We have to join a servo motor to a long shaft in line with it. Both shafts are 22 mm in diameter with 6 mm wide keys that need 2.8 mm of depth in the hub. Their ends are 2 mm apart; use the long shaft's end as datum.

- Long shaft: its key reaches from 3 to 23 mm. At 23.5 mm a needle thrust bearing with its own washers, 36.5 mm outside, needs a flat turning face to run against, with 0.4 mm of play.
- Motor: its key lies 8.5 to 42.5 mm on the other side of the datum. The motor's fixed front is 54 mm away.

As the aluminium arm warms, the shafts move apart or together by up to 1 mm. Peak torque is 30 N m, reversing, at 3,430 rpm. The surrounding bore is 60 mm. Make 60 a year.

A rigid sleeve is enough, because the shafts are in line and only move endways. It is turned from 42CrMo4, 40 mm outside and 73 mm long, and covers both keys fully.

The bore is 22.05 mm, so the sleeve slides on the motor's shaft as the arm warms. One M6 set screw, opposite the keyway and 13 mm from the front end, fixes it to the long shaft. It therefore moves with that shaft, and the play at the thrust bearing stays the same.

The front end is the bearing's running face. At 40 mm it reaches past the bearing's edge, and the bearing's washer bridges the keyway. The rear end stays about 4 mm off the motor's front.

One keyway is broached right through, which lines up both keys in one stroke. At 30 N m each key carries 30/0.011 = 2.7 kN. Above the keyway 6 mm of wall remains.

CAD program (build123d, mm):

```python
"""Coupling. z runs from its rear end, on the motor's shaft, to its front end at the thrust bearing; the long shaft's end, the datum, is at z = 49.9."""

import math
from collections import namedtuple
from build123d import *

FRONT, LEFT, UP = Vector(1, 0, 0), Vector(0, 1, 0), Vector(0, 0, 1)
CUT = Mode.SUBTRACT
Holes = namedtuple("Holes", "kind d depth way points through", defaults=(False,))
Motor = namedtuple("Motor", "square length cap pilot circle screw shaft reach flange key")
Key = namedtuple("Key", "w h shaft hub")  # width, height, depth in the shaft and in the hub


def pair(half, middle=0):
    return [middle - half, middle + half]


def frame(u0, u1, v0, v1, r=0):
    """Corners of a rectangle, with their radius."""
    return [(u0, v0, r), (u1, v0, r), (u1, v1, r), (u0, v1, r)]


def stepped(start, outside, inside=((0, None),), edge=0.6):
    """Half section (radius, z) of a round piece from its (diameter, up to z) steps, with every outer corner chamfered."""
    def side(steps):
        ends = [start] + [outside[-1][1] if z is None else z for _, z in steps]
        return [(d / 2, z) for k, (d, _) in enumerate(steps) for z in ends[k:k + 2]]
    corners, section = side(outside) + side(inside)[::-1], []
    for a, b, c in zip(corners[-1:] + corners, corners, corners[1:] + corners[:1]):
        outer = (b[0] - a[0]) * (c[1] - b[1]) - (b[1] - a[1]) * (c[0] - b[0]) > 0
        if outer and b[0] > 0 and min(math.dist(a, b), math.dist(b, c)) > 1.5 * edge > 0:
            section += [tuple(q + (p - q) * edge / math.dist(n, b) for p, q in zip(n, b)) for n in (a, c)]
        else:
            section.append(b)
    return section


def bored(d):
    return [(d, None)]


PITCH = {3: 0.5, 4: 0.7, 5: 0.8, 6: 1, 8: 1.25, 10: 1.5, 12: 1.75, 16: 2, 20: 2.5, 24: 3}
KEYS = {6: Key(6, 6, 3.5, 2.8), 8: Key(8, 7, 4, 3.3), 10: Key(10, 8, 5, 3.3), 12: Key(12, 8, 5, 3.3)}  # DIN 6885-1
KEY_W = 6
SLIP = 0.05


def set_screw_hole(hub, z):
    """An M6 thread through a hub's wall, opposite the key."""
    return [Holes("tap", 6, 11, FRONT, [(-hub / 2, 0, z)], True)]


SMALL = Motor(square=130, length=180, cap=35, pilot=110, circle=145, screw=8, shaft=22, reach=57, flange=14, key=KEYS[KEY_W])
TWIST_D = SMALL.shaft
COUPLING_L = 73
COUPLING = stepped(0, [(40, COUPLING_L)], bored(TWIST_D + SLIP))  # slides on the motor's shaft as the forearm warms
COUPLING_HOLES = set_screw_hole(40, COUPLING_L - 13)


def aim(at=(0, 0, 0), way=UP, across=None):
    """A place whose z points the given way."""
    return Plane(at, across or (LEFT if abs(way.X) > 0.9 else FRONT), way).location


def square_to(axis, at):
    """The sketch plane square to an axis: (y, z) on x, (x, z) on y, (x, y) on z."""
    return {"x": Plane.YZ.offset(at), "y": Plane.XZ.offset(-at), "z": Plane.XY.offset(at)}[axis]


def outline(corners):
    """A face from its corners (u, v) or (u, v, radius)."""
    points, arcs = [Vector(*p[:2]) for p in corners], []
    for a, b, c, corner in zip(points[-1:] + points, points, points[1:] + points[:1], corners):
        r = corner[2] if len(corner) > 2 else 0
        back, on = (a - b).normalized(), (c - b).normalized()
        half = math.radians(back.get_angle(on)) / 2
        arcs.append([b + back * (r / math.tan(half)), b + (back + on).normalized() * (r / math.sin(half) - r), b + on * (r / math.tan(half))] if r else [b])
    edges = []
    for arc, following in zip(arcs, arcs[1:] + arcs[:1]):
        edges += [Edge.make_three_point_arc(*arc)] if len(arc) > 1 else []
        edges += [Edge.make_line(arc[-1], following[0])] if (arc[-1] - following[0]).length > 1e-6 else []
    return Face(Wire(edges))


def pad(sketch, axis, start, end, mode=Mode.ADD, taper=0):
    """Extrudes a face, or a list of corners, along an axis."""
    face = square_to(axis, start) * (sketch if isinstance(sketch, Face) else outline(sketch))
    way = {"x": FRONT, "y": LEFT, "z": UP}[axis] * math.copysign(1, end - start)
    extrude(face if face.normal_at().dot(way) > 0 else -face, abs(end - start), taper=taper, mode=mode)


def turn(section, place=Location(), mode=Mode.ADD):
    """Revolves a half section (radius, z) about the z of a place."""
    revolve(place * (Plane.XZ * outline(section)), Axis.Z.located(place), mode=mode)


def drilled_depth(holes):
    """Depth of the full drill diameter: a blind thread has chip room under it."""
    return holes.depth + (0 if holes.through or holes.kind != "tap" else 3 * PITCH[holes.d])


def drill_size(holes):
    return {"tap": round(holes.d - PITCH.get(holes.d, 0) + 0.01, 1), "ream": holes.d - 0.3}.get(holes.kind, holes.d)


def drill(table):
    """Cuts a table of holes."""
    tools = []
    for holes in table:
        r, core, bottom = holes.d / 2, drill_size(holes) / 2, drilled_depth(holes)
        section = [(0, 0), (r, 0), (r, holes.depth)]
        if holes.through or holes.kind == "seat":
            section += [(0, holes.depth)]
        else:
            section += [(core, holes.depth)] * (core < r) + [(core, bottom)] * (bottom > holes.depth) + [(0, bottom + core / math.tan(math.radians(59)))]
        tool = Solid.revolve(Plane.XZ * outline(section), 360, Axis.Z)
        tools += [aim(p, holes.way) * tool for p in holes.points]
    add(tools, mode=CUT)


def keyway(d, start, end, key=KEYS[KEY_W]):
    """A hub's keyway toward +x."""
    pad(frame(0, d / 2 + key.hub, *pair(key.w / 2)), "z", start, end, CUT)


with BuildPart() as sleeve:
    turn(COUPLING)
    keyway(TWIST_D, 0, COUPLING_L)
    drill(COUPLING_HOLES)

result = sleeve.part
```
